An outdoor transmitter with a cast aluminium housing has an outer earth terminal, and this plate lies under the earth wire, between it and the housing; 3,000 are needed a year, for -40 to 60 °C and rain. It sits on a bare upright pad, 9 mm wide and 10 mm high, with an M4 screw in its middle, and a saddle with 11 mm between its legs straddles plate and pad and presses the copper wire down beside the screw. The housing's wall slopes over the pad, 11 mm above the screw's axis in the plane of the pad's face and about 7.5 mm above it 5 mm further back, and the plate must not turn when the screw is tightened.

Copper strands pressed straight onto bare aluminium would corrode it in the rain. A 1 mm plate of 304 stainless steel is there to keep them apart and still carry the current to the pad. Its lower end is square, the full 9 mm wide down to 5.5 mm below the screw's axis, because the pad runs down to 5 mm. An end rounded about the screw would leave the pad's lower corners bare: midway between the screw and a leg of the saddle it would stop 2.5 mm below the axis, and strands pressed down there could touch the aluminium as the wire leaves downward.

The plate is 9 mm wide, like the pad, so the saddle's legs pass with 1 mm to spare on each side. A 4.3 mm hole clears the M4 screw.

Tightening the screw would drag a plain plate round. The upper end is therefore folded back over the pad's top edge by 125°, so that its last 3.5 mm lie along the sloping wall of the housing. When the plate starts to turn, a corner of this hook meets the wall and stops it. The inside bend radius is 1 mm, one thickness, so the sheet doesn't crack. A tongue 5 mm wide runs down to 10.5 mm below the screw's axis.

Laser cutting and one fold make the whole part, with no stamping die to pay for at 3,000 a year.

The part in CadQuery (millimetres):

```python
"""Earth clamp."""

import math

import cadquery as cq

EARTH_T = 1
EARTH_BEND = 1
EARTH_HOLE = 4.3
CLAMP_W, CLAMP_UP, TONGUE_W, TONGUE_L, HOOK_ANGLE, HOOK_L = 9, 7.7, 5, 10.5, 125, 3.5
CLAMP_DOWN = 5.5  # full width to past the pad's lower edge, to keep the wire off the aluminium


def clamp_outline(top):
    """The earth clamp, lying flat as far as top."""
    tongue = (
        cq.Workplane("XY")
        .center(0, -TONGUE_L / 2)
        .slot2D(TONGUE_L, TONGUE_W, 90)
        .extrude(EARTH_T)
    )
    return (
        cq.Workplane("XY")
        .center(0, -CLAMP_DOWN)
        .box(CLAMP_W, CLAMP_DOWN + top, EARTH_T, centered=(True, False, False))
        .union(tongue)
        .edges("|Z")  # of these, only the inner corners beside the tongue
        .edges(cq.selectors.BoxSelector((-TONGUE_W / 2 - 1, -CLAMP_DOWN - 1, -1), (TONGUE_W / 2 + 1, -1, EARTH_T + 1)))
        .fillet(1)
        .faces(">Z")
        .workplane(origin=(0, 0, 0))
        .hole(EARTH_HOLE)
    )


def fold(radius, angle, along=0):
    """The (y, z) point at radius and angle round the bend, then along its tangent."""
    a = math.radians(angle)
    return (
        CLAMP_UP + radius * math.sin(a) + along * math.cos(a),
        -EARTH_BEND + radius * math.cos(a) - along * math.sin(a),
    )


inner, outer = EARTH_BEND, EARTH_BEND + EARTH_T
hook = (
    cq.Workplane("YZ")
    .moveTo(*fold(inner, 0))
    .threePointArc(fold(inner, HOOK_ANGLE / 2), fold(inner, HOOK_ANGLE))
    .lineTo(*fold(inner, HOOK_ANGLE, HOOK_L))
    .lineTo(*fold(outer, HOOK_ANGLE, HOOK_L))
    .lineTo(*fold(outer, HOOK_ANGLE))
    .threePointArc(fold(outer, HOOK_ANGLE / 2), fold(outer, 0))
    .close()
    .extrude(CLAMP_W / 2, both=True)
)

clamp = clamp_outline(CLAMP_UP).union(hook)

result = clamp
```
